Quiet running on concrete is the point of this piece: the tyre of a 125 mm caster wheel carrying 1,000 N at walking pace.

Datum is the wheel's mid-plane and axis. Two steel discs, one from each side, form its seat. Each has a cone running from 24 mm radius at the mid-plane to 31.8 mm radius at 16.6 mm out, then a flat lip to 34.2 mm radius, which turns back in and ends at 35.7. The discs are pulled together until they touch, and must then grip the tyre so that it can't creep round.

Fork legs stand 21.2 mm either side of the mid-plane. A ridged steel shoe, 22 mm wide, parks the wheel by pressing on the tread with about 235 N. Indoor floors, damp, no oil. A size mark goes on the side. 200,000 a year.

With no oil about, natural rubber suits: quiet, tough and springy. At 80 Shore A it carries the load, and still lets the shoe's ridges sink in.

The grip comes from shape. I mould the seat 0.7 mm too full on each side, so the closing discs wedge the rubber between their cones. No bonding is needed. A bead 37.5 mm wide stands round the disc lips and leaves about 2.4 mm to each leg.

The tread is 22 mm wide, as wide as the shoe, and crowned by 0.6 mm.

It is compression moulded in two halves that part round the middle of the tread. The side pattern therefore has to open along the axis: slanting grooves about 0.4 mm deep, three rings 0.5 mm deep, and a plain panel sunk 0.3 mm for the size mark.

The model, in FreeCAD:

```python
"""Tyre."""

import math

import FreeCAD as App
import Part
from FreeCAD import Vector

WHEEL_R = 62.5
TYRE_W, SEAT_R = 37.5, 25
SQUEEZE, SIDE_Z, TREAD_Z = 0.7, 16, 11
SIDEWALL = [(37.2, TYRE_W / 2, 2), (41.3, TYRE_W / 2, 1.8), (42.4, 14.5), (43, 14.5), (43.5, SIDE_Z), (55, SIDE_Z), (59.8, 15, 1), (61.9, TREAD_Z)]
HATCHES, HATCH_R, HATCH_L, HATCH_W, HATCH_SLANT = 180, 46.4, 5.4, 0.6, 32
RINGS, RING_W, RING_DEPTH, PANEL, PANEL_W, PANEL_DEPTH = (50, 52, 54), 1.2, 0.5, (197, 245), 5.6, 0.3
RIM = [(24, 0, 2.8), (31.8, 16.6, 2.2), (34.2, 16.6, 2), (36, 15.2)]

ORIGIN, AXIS = Vector(0, 0, 0), Vector(0, 0, 1)


def rounded_line(corners):
    points = [Vector(r, 0, z) for r, z, *_ in corners]
    edges = []
    last = points[0]
    for before, point, after, corner in zip(points, points[1:], points[2:], corners[1:]):
        if len(corner) == 2:
            edges.append(Part.LineSegment(last, point).toShape())
            last = point
            continue
        radius = corner[2]
        back = (before - point).normalize()
        ahead = (after - point).normalize()
        half = back.getAngle(ahead) / 2
        reach = radius / math.tan(half)
        start, end = point + back * reach, point + ahead * reach
        middle = point + (back + ahead).normalize() * (radius / math.sin(half) - radius)
        edges.append(Part.LineSegment(last, start).toShape())
        edges.append(Part.Arc(start, middle, end).toShape())
        last = end
    edges.append(Part.LineSegment(last, points[-1]).toShape())
    return edges


def polar(r, angle):
    return Vector(r * math.cos(math.radians(angle)), r * math.sin(math.radians(angle)), 0)


bore_z = RIM[1][1] * (SEAT_R - RIM[0][0]) / (RIM[1][0] - RIM[0][0])
seat = [(r, z + SQUEEZE, *radius) for r, z, *radius in [(SEAT_R, bore_z), *RIM[1:]]]

# The tread is an arc, upright at the middle of the tyre
crown = WHEEL_R - SIDEWALL[-1][0]
tread_r = (crown**2 + TREAD_Z**2) / (2 * crown)
half_angle = math.asin(TREAD_Z / tread_r) / 2
tread_mid = Vector(WHEEL_R - tread_r * (1 - math.cos(half_angle)), 0, tread_r * math.sin(half_angle))
tread_start, tread_end = Vector(SIDEWALL[-1][0], 0, TREAD_Z), Vector(WHEEL_R, 0, 0)

profile = rounded_line([(SEAT_R, 0), *seat, *SIDEWALL])
profile.append(Part.Arc(tread_start, tread_mid, tread_end).toShape())
profile.append(Part.LineSegment(tread_end, Vector(SEAT_R, 0, 0)).toShape())
tyre = Part.Face(Part.Wire(profile)).revolve(ORIGIN, AXIS, 360)

# Band of slanting V grooves
hatch = (
    Part.makeBox(HATCH_L, HATCH_W, HATCH_W, Vector(-HATCH_L / 2, -HATCH_W / 2, -HATCH_W / 2))
    .rotated(ORIGIN, Vector(1, 0, 0), 45)
    .rotated(ORIGIN, AXIS, HATCH_SLANT)
    .translated(Vector(HATCH_R, 0, SIDE_Z))
)
hatches = [hatch.rotated(ORIGIN, AXIS, i * 360 / HATCHES) for i in range(HATCHES)]
tyre = tyre.cut(hatches)

# Ring grooves, which stop at the sunk panel for the size mark
top = RING_W / 2
bottom = top - RING_DEPTH / math.tan(math.radians(50))
rings = []
for r in RINGS:
    groove = Part.makePolygon([
        Vector(r - top, 0, SIDE_Z),
        Vector(r + top, 0, SIDE_Z),
        Vector(r + bottom, 0, SIDE_Z - RING_DEPTH),
        Vector(r - bottom, 0, SIDE_Z - RING_DEPTH),
        Vector(r - top, 0, SIDE_Z),
    ])
    ring = Part.Face(groove).revolve(ORIGIN, AXIS, 360 - PANEL[1] + PANEL[0])
    rings.append(ring.rotated(ORIGIN, AXIS, PANEL[1]))
tyre = tyre.cut(rings)

inner, outer = RINGS[1] - PANEL_W / 2, RINGS[1] + PANEL_W / 2
panel_mid = sum(PANEL) / 2
first_end = polar(RINGS[1], PANEL[0]) + polar(PANEL_W / 2, PANEL[0] - 90)
second_end = polar(RINGS[1], PANEL[1]) + polar(PANEL_W / 2, PANEL[1] + 90)
outline = Part.Wire([
    Part.Arc(polar(inner, PANEL[1]), polar(inner, panel_mid), polar(inner, PANEL[0])).toShape(),
    Part.Arc(polar(inner, PANEL[0]), first_end, polar(outer, PANEL[0])).toShape(),
    Part.Arc(polar(outer, PANEL[0]), polar(outer, panel_mid), polar(outer, PANEL[1])).toShape(),
    Part.Arc(polar(outer, PANEL[1]), second_end, polar(inner, PANEL[1])).toShape(),
])
panel = Part.Face(outline).extrude(Vector(0, 0, PANEL_DEPTH)).translated(Vector(0, 0, SIDE_Z - PANEL_DEPTH))
tyre = tyre.cut(panel)

result = tyre.fuse(tyre.mirror(ORIGIN, AXIS)).removeSplitter()
Part.show(result)
```
